- Carries the rear end of a robot's upper shelf above the lower one, and is what people grab.
- Datum: the level of its two feet. They stand 465 mm apart over upright pegs 62 mm high, whose diameter is turned to suit. Each peg has an M5 thread 27 mm up, facing diagonally into the shelf.
- The upper shelf's corners are screwed on with M5 at 457 and 474 mm height, facing the same diagonal way.
- Clear width between the sides: at least 420 mm, for totes 400 mm wide on the lower shelf.
- Room: 500 mm wide, 720 mm high.
- Load: up to 400 N down from the shelf, and a hand push of 200 N fore or aft at the top. Beyond that the robot rolls away.
- Indoors, handled all day, in full view. 400 a year.

A single bent tube gives two legs and a grab rail with no welds to grind. Stainless 304 needs no paint, which hands and totes would wear through.

The push decides the section. Each leg takes 100 N at 644 mm, and the peg supports it up to 62 mm, so the moment is 100 × 0.582 = 58 N m. A tube of 30 x 1.2 mm has a section modulus of 752 mm³, which gives 77 MPa against a yield of about 200. The legs leave 435 mm clear and measure 495 mm over all.

The corners are bent to 75 mm on the centreline, 2.5 diameters, over a mandrel so that the thin wall does not wrinkle. The top reaches 659 mm.

Nobody can reach inside for a nut, so each leg has two 7 mm holes for M5 rivet nuts, and a 5.5 mm hole for the screw into the peg. All go through the inner wall only, so the outside stays plain.

The model, in build123d:

```python
"""Rear hoop."""

from build123d import *

TRAY_T = 2
WIDTH = 500
TRAY_L = 700
SIDE_X = WIDTH / 2
REAR_Y = TRAY_L / 2
BODY_TOP = 412
UPPER_Z = 860
RIVET_HOLE = 7
RIVET_ZS = (14, 31)
TUBE_D, TUBE_WALL = 30, 1.2
HOOP_INSET, HOOP_TOP, HOOP_R = 17.5, 1061, 75
HOOP_X, HOOP_Y = SIDE_X - HOOP_INSET, REAR_Y - HOOP_INSET
SPIGOT_Z, SPIGOT_COLLAR = BODY_TOP + TRAY_T, 3
HOOP_Z = SPIGOT_Z + SPIGOT_COLLAR
SPIGOT_SCREW_Z = 30
SIDES = (1, -1)  # left, right
UP = (0, 0, 1)
CLEAR = {3: 3.4, 4: 4.5, 5: 5.5, 6: 6.6, 8: 9}  # ISO 273 medium
CORNERS = [Plane((s * HOOP_X, k * HOOP_Y, 0), (-s, -k, 0), UP).location for k in (-1, 1) for s in SIDES]  # x points into the tray
HOOP_SCREWS = [c * Pos(TUBE_D / 2, 0, SPIGOT_Z + SPIGOT_SCREW_Z) * Rot(0, 90, 0) for c in CORNERS]
RIVET_NUTS = [c * Pos(TUBE_D / 2, 0, UPPER_Z + z) * Rot(0, 90, 0) for c in CORNERS for z in RIVET_ZS]


def both_sides(points):
    """The mirror image of the points, and then the points themselves."""
    return [(-x, y) for x, y in reversed(points)] + list(points)


def pierce(places, d, reach=7):
    with Locations(*places):
        Cylinder(d / 2, 2 * reach, mode=Mode.SUBTRACT)


rivet_nuts = RIVET_NUTS[:4]

to_hoop = Pos(0, HOOP_Y, -HOOP_Z)
with BuildPart() as tube:
    with BuildLine(Plane.XZ):
        FilletPolyline(both_sides([(HOOP_X, HOOP_TOP - HOOP_Z), (HOOP_X, 0)]), radius=HOOP_R)
    with BuildSketch(Pos(-HOOP_X, 0, 0)):
        Circle(TUBE_D / 2)
        Circle(TUBE_D / 2 - TUBE_WALL, mode=Mode.SUBTRACT)
    sweep()
    pierce([to_hoop * p for p in HOOP_SCREWS[:2]], CLEAR[5])
    pierce([to_hoop * p for p in rivet_nuts], RIVET_HOLE)

result = tube.part
```
